A thermal camera looks out through a small germanium window, set in a larger opening of an aluminium cap. This ring joins the two.

- Datum: floor of the cap's recess. The recess is 76.4 mm wide and 3 mm deep toward the outside. Behind it is a 70 mm hole, 7 mm deep.
- Window: 54 mm across, 2 mm thick, brittle.
- Keep an opening of 48 mm clear for the camera.
- The camera's lens ends 10 mm behind the datum.
- Nothing may stand proud of the cap's face.
- Outdoors, -10 to 40 °C and hotter in the sun; watertight to IP55.
- Stray reflections near the lens should be low.
- One per robot, 300 a year.

Everything here is round, so the ring is turned from 6061 tube and painted black against reflections.

Its 76 mm flange fills the recess to the cap's face. A 69.6 mm spigot reaches 3 mm into the hole behind, centres the ring and stays 7 mm short of the lens. Both joints are glued, which seals them without screws that could strain the window.

The window drops in from the front onto a lip 2 mm wide, which leaves 50 mm clear. Its outer face ends 2 mm below the ring's, so a flat object laid across the front does not touch it.

Aluminium shrinks more than germanium. Over 60 K the difference on 54 mm is about 17e-6 × 54 × 60 = 0.06 mm. The seat is bored to 54.2 mm, so the cold ring does not pinch the window. A 1 mm chamfer leads it in.

CAD program (CadQuery, mm):

```python
"""Lens ring. The black ring that holds the germanium window; z = 0 is the floor of the cap's recess."""

import cadquery as cq

WINDOW_D = 76
WINDOW_T = 3
WINDOW_CLEAR = 70
LENS_D = 54
LENS_RING_T = 6

low = WINDOW_T - LENS_RING_T
lip_r = LENS_D / 2 - 2
bore_r = LENS_D / 2 + 0.1
spigot_r = WINDOW_CLEAR / 2 - 0.2
rim_r = WINDOW_D / 2

# (radius, z) outline, with the chamfers drawn in
result = (
    cq.Workplane("XZ")
    .polyline([
        (lip_r, low),
        (spigot_r - 0.5, low), (spigot_r, low + 0.5),
        (spigot_r, 0),
        (rim_r, 0),
        (rim_r, WINDOW_T - 0.3), (rim_r - 0.3, WINDOW_T),
        (bore_r + 1, WINDOW_T), (bore_r, WINDOW_T - 1),
        (bore_r, -1),
        (lip_r, -1),
    ])
    .close()
    .revolve(360, (0, 0, 0), (0, 1, 0))
)
```
